Inside a robot joint, a greased gear sits next to an electric motor. One part must separate them and carry the front bearing of the shaft they share.

Datum: the face of the gear's fixed flange, with z toward the motor.

- The housing has a 92 mm bore from z = 0 to a ledge at z = 3.5. The gear's flange, when screwed down, presses on anything in that bore outside 86 mm diameter.
- The bearing is 25 × 37 × 7 mm and sits from z = −4 to 3. A snap ring on the shaft, 27.7 mm across, lies just below it, down to z = −5.2.
- The shaft is ground to 25 mm there, for a standard 25 × 33 × 4 seal.
- The gear's sleeve leaves 62 mm below; the motor's windings leave 65 mm above. The rotor begins at z = 8.
- The gear pushes the shaft with about 350 N, either way.
- No grease may reach the motor.
- 9,000 a year.

The seats for bearing, seal and housing must run true to each other, so I turn the part from 6061-T6.

It is a disc 91.96 mm across and 3.5 thick. The gear's own screws clamp it on the ledge, and it needs none of its own. An O-ring of 1 mm cord in a groove round the rim is squeezed by 20% and stops grease there.

A hub 42 mm across runs from z = −10 to 6, inside the gear's sleeve and 2 mm short of the rotor. The bearing goes in from the motor's side, against a shoulder at z = −4. A snap ring in a 38 mm groove above it takes the push the other way: 350 N on the groove's 59 mm² is 6 MPa.

The shoulder is 2 mm thick with a 32 mm hole, so the shaft's snap ring turns freely in it. The seal is pressed in from the gear's side, into a 33 mm seat 4 mm deep.

The part in FreeCAD (millimetres):

```python
"""Large bearing plate."""

import FreeCAD as App
import Part
from FreeCAD import Vector

EDGE = 0.3  # lead-in chamfers
SLIP = 0.04
SEAL_SHOULDER = 2


class Module:
    """One size of joint. Its origin is where the port's axis (+x) meets the joint's (z); the lid is at +z, the output at -z."""

    def __init__(m, end, roller_t, hat_t, plate_d, plate_t, cord, bearing, seal, bore_ring):
        m.plate_d, m.plate_t, m.cord = plate_d, plate_t, cord
        m.seal, m.bore_ring = seal, bore_ring
        m.ring_z = -end  # flush, so that a spanner 4 thick has the whole gap
        m.gear_z = m.ring_z + roller_t + hat_t  # the gear's seat in the housing
        m.front_z = m.gear_z + m.plate_t  # top of the bearing plate
        m.bearing_d, m.bearing_w = bearing[1:]
        m.bearing_z = m.front_z - 0.5 - m.bearing_w
        m.seal_z = m.bearing_z - SEAL_SHOULDER - m.seal[1]


LARGE = Module(
    end=61, roller_t=22, hat_t=3.5,
    plate_d=92, plate_t=3.5, cord=1, bearing=(25, 37, 7), seal=(33, 4),
    bore_ring=(38, 1.5, 2.3),
)


def chamfered(*outline):
    """A half section of (radius, z) corners; a third number chamfers that corner."""
    corners = [Vector(corner[0], 0, corner[1]) for corner in outline]
    points = []
    for k, corner in enumerate(outline):
        here = corners[k]
        if len(corner) > 2:
            for side in (corners[k - 1], corners[(k + 1) % len(corners)]):
                points.append(here + (side - here).normalize() * corner[2])
        else:
            points.append(here)
    return points


def turned(outline):
    """The half section revolved about z."""
    half = Part.Face(Part.makePolygon(outline + [outline[0]]))
    return half.revolve(Vector(0, 0, 0), Vector(0, 0, 1), 360)


def make_ring(inner_d, outer_d, height, z):
    base = Vector(0, 0, z)
    return Part.makeCylinder(outer_d / 2, height, base).cut(Part.makeCylinder(inner_d / 2, height, base))


def o_ring_groove(m):
    """Floor diameter, width and middle."""
    return m.plate_d - 1.6 * m.cord, 1.3 * m.cord, m.plate_t / 2


def plate_groove(m):
    """From and to, for the snap ring over the front bearing."""
    top = m.bearing_z + m.bearing_w - m.gear_z
    return top - 0.1, top + m.bore_ring[1]


def bearing_plate_outline(m):
    rim, seat, seal, hub = (m.plate_d - SLIP) / 2, (m.bearing_d - 0.01) / 2, m.seal[0] / 2, m.bearing_d / 2 + 2.5
    low, floor, top = m.seal_z - m.gear_z, m.bearing_z - m.gear_z, plate_groove(m)[1] + 1.5
    return chamfered(
        (seal, low, EDGE), (hub, low, EDGE), (hub, 0), (rim, 0), (rim, m.plate_t, EDGE), (hub, m.plate_t), (hub, top, EDGE),
        (seat, top, EDGE), (seat, floor), (seal - 0.5, floor), (seal - 0.5, floor - SEAL_SHOULDER), (seal, floor - SEAL_SHOULDER),
    )


def make_bearing_plate(m):
    """Parts the greased gear from the motor, and its bearing takes the wave generator's thrust both ways; the flexspline's flange clamps it"""
    floor_d, width, middle = o_ring_groove(m)
    plate = turned(bearing_plate_outline(m))
    plate = plate.cut(make_ring(floor_d, m.plate_d + 1, width, middle - width / 2))
    return plate.cut(Part.makeCylinder(m.bore_ring[0] / 2, m.bore_ring[1] + 0.1, Vector(0, 0, plate_groove(m)[0])))


result = make_bearing_plate(LARGE)
Part.show(result)
```
